Where a robot's cable harness crosses the top of its elbow, it needs a fixed point before it fans out to the motors, and a wall on its outer side.

Datum: a line 2 mm outside the outer edge of a flat pad on the elbow; "in" is square to that line, "along" is parallel to it, from the pad's middle.

- Pad: 70 mm deep, 86 mm along, with two M6 threads 56 mm in, at 8 and 32 mm along.
- Harness: 36 mm thick, running along, with its centre 25 mm in and 40 mm above the pad. It is to be tied at −32 mm along.
- Pull of the harness: 100 N in any direction.
- Space above the pad: 130 mm, up to 17 mm in. Further in, a motor with sloping lower corners hangs over the pad: its side is 17 mm in and begins 85 mm up, and its underside, from 57 mm in, is 46 mm up.
- Oil mist and constant shaking. Edges must not cut the sleeve.

Yearly need: 1,500.

A foot, a wall and a place for a cable tie can all come from one strip, so I laser-cut 5 mm DD11 and fold it. This is hot-rolled, as DC01 normally ends at 3 mm. The strip is 90 mm wide, close to the pad's 86.

The foot reaches 72 mm in, over both M6 threads. The wall rises at the datum line, and its inner face is 2 mm from the harness. Two slots of 6 × 10 mm sit at heights 26 and 54, either side of the harness's centre, so the tie draws it straight against the wall.

Above 80 mm the wall leans about 20° inward, to a height of 104, so the harness can't ride up over it. Its rounded tip is 13.4 mm in, which leaves 3.6 mm to the motor. The bends have a 5 mm inner radius and the corners are rounded to 3 mm.

That rounds the strip's outline only. Square edges on the wall and on both slots would cut the sleeve and the tie under shaking, so the whole rim and both slots are rounded to 1 mm, on both faces, before the strip is folded. The screw holes stay square, as rounding would open them to 8.6 mm under heads of 10 mm.

A pull of 100 N at 40 mm bends the wall's root with 4,000/(90 × 5²/6) = 11 MPa. The thickness therefore serves stiffness under shaking.

The model, in CadQuery:

```python
"""Cable guard."""

import math
import cadquery as cq

CLEAR = {4: 4.5, 5: 5.5, 6: 6.6, 8: 9, 10: 11, 12: 13.5, 16: 17.5, 20: 22}


def grid(xs, ys):
    return [(x, y) for x in xs for y in ys]


GUARD_BOLTS = grid((-56,), (8, 32))
BRACKET_T = 5
SHEET_CORNER = 3
EDGE_ROUND = 1  # on the rim and the slots, for the harness's sleeve and its tie; the screw holes stay square

line = [(-72, 0), (0, 0), (0, 80), (-9, 104)]
width, t = 90, BRACKET_T
bend = math.atan2(9, 24)
upper = [
    (-72, t),
    (-t, t),
    (-t, 80 - t * math.tan(bend / 2)),
    (-9 - t * math.cos(bend), 104 - t * math.sin(bend)),
]
near = cq.selectors.NearestToPointSelector

# The bent sheet
part = (
    cq.Workplane("XZ", origin=(0, width / 2, 0))
    .polyline(line + upper[::-1])
    .close()
    .extrude(width)
)
part = part.edges(near((0, 0, 0)) + near((0, 0, 80))).fillet(2 * t)
part = part.edges(near((upper[1][0], 0, upper[1][1])) + near((upper[2][0], 0, upper[2][1]))).fillet(t)
part = part.edges().filter(lambda e: e.geomType() == "LINE" and abs(e.Length() - t) < 1e-6).fillet(SHEET_CORNER)

# The rim of both faces: all edges but those through the thickness and those where a bend begins or ends
part = part.edges().filter(lambda e: min(abs(e.Length() - t), abs(e.Length() - width)) > 0.01).fillet(EDGE_ROUND)

# Screw holes in the foot
part = part.cut(cq.Workplane("XY").pushPoints(GUARD_BOLTS).circle(CLEAR[6] / 2).extrude(t))

# Slots for the tie
slots = (
    cq.Workplane("YZ", origin=(-t, 0, 0))
    .pushPoints(grid((-32,), (26, 54)))
    .rect(10, 6)
    .extrude(t)
    .edges("|X")
    .fillet(2.5)
)
part = part.cut(slots)
part = (
    part.edges("not |X")
    .filter(lambda e: abs(e.Center().y + 32) < 6 and 20 < e.Center().z < 60)
    .fillet(EDGE_ROUND)
)

result = part
```
